The lower phase terminal of a 16 A household breaker needs a conductor from its clamp to the magnet coil. An M4 screw stands with its tip on the conductor's front face, which is the datum; a cage 5.1 mm wide inside, which reaches 4.45 mm above the screw's axis, slides round the conductor and presses the wire on its back with up to 2 kN. The terminal pocket ends 3.75 mm below the screw's axis. The coil's lead, an upright 1.6 mm wire to be joined to it, has its axis 9.05 mm in front of the datum and 2.65 mm right of the screw's axis, and can be reached from 11.0 to 13.5 mm above it. A baffle against arc gas stands 1.75 mm behind the datum, turns forward 8.7 mm above the axis and, after a corner rounded to 1 mm, rises again 6.25 mm in front. The whole breaker may give off 3 W. We need 2,000,000 a year.

The clamp and the coil lead lie on different levels with a baffle between them, so I lead one strip round the baffle with two square bends. It is tinned brass from a progressive die, which suits 2,000,000 a year and needs no joint on the way to the coil's lead.

The strip is 1.5 mm thick. At the clamp it is 4.8 mm wide, which leaves 0.15 mm a side in the 5.1 mm cage. That gives 7.2 mm², and about 20 mm of it loses 0.062 × 0.02/7.2 = 0.17 mΩ, or 0.04 W at 16 A. Beyond the cage the strip widens by 0.5 mm to the right, because the lead's axis would otherwise lie outside its edge. The lead now rests 0.25 mm inside.

The tongue reaches 3.6 mm past the screw's axis, so the whole 4 mm tip stands on metal. The bends have an inside radius of one thickness, to keep the brass from cracking.

The part in CadQuery (millimetres):

```python
"""Line plate.

x runs to the back, y up and z to the right. The datum, the strip's front face at the clamp,
is at x = -20.75; the screw's axis is at y = -31.9, z = 4.1.
"""

import cadquery as cq

TONGUE_X, TONGUE_T, TONGUE, TONGUE_ROOT, TONGUE_END = -20, 1.5, (1.7, 6.5), 27.35, 35.5
PHASE_SPAN = (1.7, 7)
LINE_PLATE = [(TONGUE_X, -TONGUE_END), (TONGUE_X, -24.3), (-28.25, -24.3), (-28.25, -17)]  # middle line

half = TONGUE_T / 2
(x0, y0), (_, y1), (x1, _), (_, y2) = LINE_PLATE

outline = [
    (x0 + half, y0),
    (x0 + half, y1 + half),
    (x1 + half, y1 + half),
    (x1 + half, y2),
    (x1 - half, y2),
    (x1 - half, y1 - half),
    (x0 - half, y1 - half),
    (x0 - half, y0),
]

part = (
    cq.Workplane("XY", origin=(0, 0, PHASE_SPAN[0]))
    .polyline(outline)
    .close()
    .extrude(PHASE_SPAN[1] - PHASE_SPAN[0])
)

# both bends: inner radius TONGUE_T, outer radius one thickness more
for (x, y), radius in [
    (outline[1], 2 * TONGUE_T),
    (outline[2], TONGUE_T),
    (outline[5], 2 * TONGUE_T),
    (outline[6], TONGUE_T),
]:
    corner = cq.selectors.NearestToPointSelector((x, y, sum(PHASE_SPAN) / 2))
    part = part.edges("|Z").edges(corner).fillet(radius)

# steps over to the middle of the cage
step = (
    cq.Workplane("XY", origin=(TONGUE_X, -(TONGUE_ROOT + TONGUE_END) / 2, TONGUE[1]))
    .rect(TONGUE_T, TONGUE_END - TONGUE_ROOT)
    .extrude(PHASE_SPAN[1] - TONGUE[1])
)

result = part.cut(step)
```
